Each stator tooth of a 200 V motor carries one preformed copper coil. The bobbin insulates the coil from the iron and goes onto the tooth with it, from outside, before the yoke closes the stator. Radii are from the motor's axis.

- Tooth: 15 mm wide, stack 100 mm long within one 0.35 mm sheet, from the shoe at 50.2 mm to the yoke's flat at 70.7 mm.
- Coil: 17.6 mm between its inner sides, half-round ends about centres 100 mm apart, wire 4.5 mm wide, from radius 53.2 to 69.6 mm. It weighs 0.16 kg and is later varnished in place.
- Slot wedges, pushed in along the slots after the yoke is on, hold the coil 3 mm off the shoe.
- Copper to yoke: at least 3 mm over the surface.
- The next tooth, with an equal coil, stands 30° away.
- 120 °C in service, plus the varnish bake.
- 48,000 a year.

At 48,000 a year a thin insulating part with a flange is a moulding. PPS with 40 % glass stands the heat and the varnish bake, and flows into thin walls.

A tube 0.95 mm thick surrounds the tooth, with 0.1 mm of play each side at its tight end. The window is 101.2 mm long there, so a stack one sheet over length still enters. Beyond the stack the tube runs on into half-round ends, which support the coil's turns. They are hollow, with a thin web against each end of the stack, so the wall stays even.

One flange, 1 mm thick, lies between coil and yoke. It overhangs the copper by 2.2 mm, which makes the way to the yoke 3.2 mm. At the shoe's end there is no flange, so the coil can slide on. Walls have 0.5° of draft.

CAD program (CadQuery, mm):

```python
"""Bobbin. z = 0 is the back of its flange, 70.6 mm from the motor's axis; z points toward that axis, and x lies along the stack."""

import math
import cadquery as cq

STACK_L = 100
TOOTH_W = 15
SHOE_R = 50.2
WIRE_W, WIRE_T, WIRE_PITCH, TURNS = 4.5, 1.2, 1.32, 12  # enamelled flat wire, class H, wound on edge
CREEPAGE = 3  # the least way from copper to iron, over plastic or through air
COIL_R = SHOE_R + CREEPAGE
COIL_BEND_R = 11.05
COIL_H = (TURNS - 0.5) * WIRE_PITCH + WIRE_T
BOBBIN_WALL, BOBBIN_FLANGE_T, BOBBIN_PLAY, BOBBIN_DRAFT = 0.95, 1, 0.1, 0.5
BOBBIN_OVERHANG, BOBBIN_END_PLAY = 2.2, 1.2  # of the flange beyond the copper, and of the window beyond the stack


def slope(length, angle):
    return length * math.tan(math.radians(angle))


BOBBIN_FLANGE_W = 2 * (COIL_BEND_R + BOBBIN_OVERHANG) + WIRE_W
BOBBIN_R = COIL_R + COIL_H + BOBBIN_FLANGE_T  # the back of its flange; its tube stands on the shoe
BOBBIN_H = BOBBIN_R - SHOE_R
BOBBIN_BORE = TOOTH_W + 2 * (BOBBIN_PLAY + slope(BOBBIN_H, BOBBIN_DRAFT))
BOBBIN_WINDOW_L = STACK_L + BOBBIN_END_PLAY + 2 * slope(BOBBIN_H, BOBBIN_DRAFT)


def bobbin_room():
    """The window for the tooth, and the hollow ends that the coil turns round."""
    profile = (
        cq.Sketch()
        .slot(STACK_L, BOBBIN_BORE)
        .push([(-(BOBBIN_WINDOW_L + BOBBIN_WALL) / 2, 0), ((BOBBIN_WINDOW_L + BOBBIN_WALL) / 2, 0)])
        .rect(BOBBIN_WALL, 2 * TOOTH_W, mode="s")
        .reset()
    )
    return cq.Workplane("XY").placeSketch(profile).extrude(BOBBIN_H, taper=BOBBIN_DRAFT)


tube_w = BOBBIN_BORE + 2 * BOBBIN_WALL
tube = cq.Workplane("XY").slot2D(STACK_L + tube_w, tube_w).extrude(BOBBIN_H, taper=BOBBIN_DRAFT)

bobbin = (
    cq.Workplane("XY")
    .slot2D(STACK_L + BOBBIN_FLANGE_W, BOBBIN_FLANGE_W)
    .extrude(BOBBIN_FLANGE_T)
    .union(tube)
    .cut(bobbin_room())
)

result = bobbin
```
